One M5 cap screw, worked from the front, holds all the crimping blades in an applicator's ram. Tightened, it must clamp their cover firmly to the ram and still leave the blades free to slide. Design the sleeve round that screw.

Depths count back from the cover's front face:
- Cover: an 8 mm hole, with a flat face round it.
- Blades: two crimpers with slots 8.2 mm wide, a spacer, and a hold-down that hangs on the sleeve and ends 16.12 mm back.
- Ram: a flat floor 16.16 mm back, with the M5 thread in it.
- Springs: two stand on top of the sleeve, and one pushes down from its underside with about 6 N.

The screw pulls with about 4 kN, and its head is 8.5 mm across. At each of up to 120 strokes a minute the sleeve picks up the hold-down with a small knock. Greased once a shift; 600 a year.

Length is what makes this part work. The shank is 15.96 mm long and ends 0.2 mm short of the ram's floor, so the screw's pull goes through the flange into the cover. If the shank reached the floor first, the cover would stay loose.

The flange is 10.5 mm across and 2.5 mm thick. The screw's head alone would overlap the 8 mm hole by only 0.25 mm a side. The flange bears on a ring of 36 mm², which gives 4000/36 = 110 MPa on the cover.

Outside, the shank is ground to 7.96 mm, because the hold-down hangs on it and the blades move past it. The 5.3 mm bore clears the screw and leaves a wall of 1.33 mm.

Grinding can't produce a sharp corner under the flange. On a plain shank the wheel would leave a radius there, and this would ride on the edge of the cover's hole, only 0.02 mm away, and hold the flange off its ring. So the shank has an undercut next to the flange, 0.2 mm deep and 1 mm long, turned before hardening. It lies inside the cover's hole and leaves a wall of 1.13 mm.

Under the hold-down, the shank's 1.33 mm wall takes a knock at every stroke, hence S7, a tough tool steel, turned, hardened to 56 HRC, ground and blackened.

CAD program (CadQuery, mm):

```python
"""Sleeve. z = 0 is the cover's front face, and the shank runs back toward -z.
The _Y values count back from the ram's front face, 7 mm behind the cover's."""

import cadquery as cq

FIT = 0.04
CLOSE = 5.3
THIN = 2.5
THICK = 3.5
SPACER_T = 1.5
INS_Y = -2
SPACER_Y = INS_Y + THIN + FIT
COND_Y = SPACER_Y + SPACER_T + FIT
GROOVE_Y = COND_Y + THICK + FIT
DEEP_Y = GROOVE_Y + THICK + FIT
SLEEVE_D = 8
FLANGE_T = 2.5
UNDERCUT_L, UNDERCUT_DEPTH = 1, 0.2  # the grinding wheel runs out here, so no radius holds the flange off the cover
COVER_Y = -7

SLEEVE_L, SLEEVE_FLANGE = DEEP_Y - COVER_Y - 0.2, 10.5

result = (
    cq.Workplane("XY")
    .circle((SLEEVE_D - FIT) / 2)
    .extrude(-SLEEVE_L)
    .faces("<Z")
    .chamfer(0.3)
    .faces(">Z")
    .workplane()
    .circle(SLEEVE_FLANGE / 2)
    .extrude(FLANGE_T)
    .faces(">Z")
    .workplane()
    .hole(CLOSE)
    .cut(
        cq.Workplane("XY")
        .circle(SLEEVE_FLANGE / 2)
        .circle((SLEEVE_D - FIT) / 2 - UNDERCUT_DEPTH)
        .extrude(-UNDERCUT_L)
    )
)
```
